- Clamps a mill's knee to its column: a hand-turned cam drives this piece against the column's dovetail, and draws it back on release.
- Datum: the cam shaft's axis, which crosses the plunger's axis at right angles.
- Guide: a plain 20 mm bore in the knee, closed 28 mm behind the datum.
- Cam: 12.5 mm across, 1.5 mm off centre. Released, its offset lies square to the plunger's axis; 30 degrees of turn clamps.
- Target: a scraped iron flank, 20.5 mm ahead on the plunger's axis, leaning 35 degrees from square to it. It must not be scored.
- Force: about 3 kN.
- Way oil and fine iron dust.
- 2,500 a year, one per machine.

The plunger has to press a scraped iron way without marking it, so it is brass, turned from rod to 19.94 mm for the 20 mm bore. Its end is cut to the flank's slope and bears over its whole section: 3,000 N / 312 mm² is about 10 MPa.

Turning the cam 30 degrees moves it 1.5 x sin 30 = 0.75 mm. I therefore make the plunger 19.75 mm long on its axis, which leaves a 0.75 mm gap to the flank when released.

A cross slot takes the cam. Along the plunger it is 12.56 mm wide, so the cam pushes and pulls with almost no lost motion. Across, it is 16 mm long, which gives the offset cam room to swing. That leaves two bridges about 2 mm thick, but they only draw the plunger back; the clamping force goes straight into the solid front. The tail ends 16 mm behind the cam's axis, clear of the closed bore.

CAD program (FreeCAD, mm):

```python
"""Knee lock plunger. From the cam's axis toward the column's dovetail, whose slope its end has."""

from math import radians, tan
import FreeCAD as App
import Part
from FreeCAD import Vector

RUN = 0.06
WAY_ANGLE = 55
WAY_SLOPE = 1 / tan(radians(WAY_ANGLE))
COLUMN_WAY = 89
COLUMN_FACE = 195
ELEVATE_X = 440
KNEE_REAR = COLUMN_FACE - ELEVATE_X
KNEE_LOCK = (-120, -220)
KNEE_LOCK_THROW = 1.5
KNEE_CAM_D = 12.5
KNEE_LOCK_X = KNEE_REAR + 15


def way_half(root, height):
    return root + height * WAY_SLOPE


def slanted_end(length, half):
    """What is cut from a plunger, seen along y, to give its end the dovetail's slope."""
    points = [
        Vector(-half, -half, length + half * WAY_SLOPE),
        Vector(half, -half, length - half * WAY_SLOPE),
        Vector(half, -half, length + 2 * half),
        Vector(-half, -half, length + 2 * half),
    ]
    face = Part.Face(Part.makePolygon(points + points[:1]))
    return face.extrude(Vector(0, 2 * half, 0))


KNEE_PLUNGER_L = -KNEE_LOCK[0] - way_half(COLUMN_WAY, KNEE_LOCK_X - KNEE_REAR) - KNEE_LOCK_THROW / 2

# Shaft, chamfered at its foot
start, end = -16, round(KNEE_PLUNGER_L) + 9
shaft = Part.makeCylinder((20 - RUN) / 2, end - start, Vector(0, 0, start))
foot = [e for e in shaft.Edges if e.BoundBox.ZMax < start + 0.1]
shaft = shaft.makeChamfer(0.5, foot)

# Slot for the cam, along x
slot_w = KNEE_CAM_D + 2 * (KNEE_LOCK_THROW + 0.25)
slot_h = KNEE_CAM_D + RUN
cam_slot = Part.makeBox(22, slot_w, slot_h, Vector(-11, -slot_w / 2, -slot_h / 2))
cam_slot = cam_slot.makeFillet(6, [e for e in cam_slot.Edges if e.BoundBox.XLength > 1])

result = shaft.cut(slanted_end(KNEE_PLUNGER_L, 11)).cut(cam_slot)
Part.show(result)
```
